A wire of 0.14 to 1.5 mm² is to be squeezed against the back of a fixed current bar, 1.8 wide and 0.6 thick, by a part that surrounds both and is drawn forward by an M2 x 0.4 screw whose tip stands on the bar's front. It slides in a plastic pocket 2.9 wide and 3.6 high, which also has to stop it turning; from the bar's rear face there is room for 4.4 to the rear, and from its front face for 4.0 to the front. The wire needs an opening of 2.0 x 2.5 beside the bar. At the full 0.25 N·m the screw pulls with about 780 N. Yearly need: 120,000.

The pocket leaves 2.8 for the width, and the wire takes 2.0 of it, so the side walls can be only 0.4. They carry 780 N on 2.64 mm², which is 295 MPa before bending. That calls for hardened steel: 42CrMo4, metal injection moulded, then tapped, hardened and plated.

A cage folded from 0.4 strip would offer 0.8 of doubled metal, two turns of thread. Moulded, the nut is 1.4 thick and gives three and a half, less a small countersink.

The ring is 5.9 long: a 1.4 floor up to its tooth, 2.5 for the wire, 0.6 for the bar and the nut. Open, it ends 3.9 behind the bar; shut, 3.9 in front of it. Both fit the pocket.

A tooth 0.1 high across the floor bites the wire against a pull. Chamfers of 0.2 on the opening's edges lead the strands in. The 3.4 height fills the pocket with 0.1 a side.

The part in build123d (millimetres):

```python
"""Clamp cage."""

from build123d import *

PLAY, BEVEL = 0.1, 0.2
LEAD_IN = 30
STRIP = 0.6
WIRE_W, OPENING = 2, 2.5  # the open clamp takes gauges A1 (2.4 round, 1.5 over its flats) and B1 (1.9)
CAGE_W, CAGE_H, CAGE_R, CAGE_FLOOR, CAGE_NUT, TOOTH_W, TOOTH_H = 2.8, 3.4, 0.1, 1.4, 1.4, 1, 0.1
CAGE_L = CAGE_FLOOR + OPENING + STRIP + CAGE_NUT
THREAD = 2


def rect(x0, y0, x1, y1, mode=Mode.ADD):
    """Sketches a rectangle from corner to corner."""
    with Locations(((x0 + x1) / 2, (y0 + y1) / 2)):
        Rectangle(abs(x1 - x0), abs(y1 - y0), mode=mode)


def cage_blank():
    """A ring round the wire and the current bar; its front is the screw's nut, and a tooth on its floor bites the wire"""
    with BuildPart() as p:
        with BuildSketch(Plane.XZ) as s:
            rect(-CAGE_W / 2, 0, CAGE_W / 2, CAGE_L)
            rect(-WIRE_W / 2, CAGE_FLOOR - TOOTH_H, WIRE_W / 2, CAGE_L - CAGE_NUT, Mode.SUBTRACT)
            fillet(s.vertices(), CAGE_R)
        extrude(amount=CAGE_H / 2, both=True)
        chamfer([edge for end in p.faces().filter_by(Axis.Y) for edge in end.inner_wires().edges()], BEVEL)
        with BuildSketch(Plane.YZ), Locations((0, CAGE_FLOOR - TOOTH_H)):
            Trapezoid(TOOTH_W, 2 * TOOTH_H, LEAD_IN)
        extrude(amount=CAGE_W / 2, both=True)
    return p.part


with BuildPart() as p:
    add(cage_blank())
    with Locations((0, 0, CAGE_L)):
        CounterSinkHole(THREAD / 2, THREAD / 2 + PLAY, CAGE_NUT + STRIP, 90)

result = p.part
```
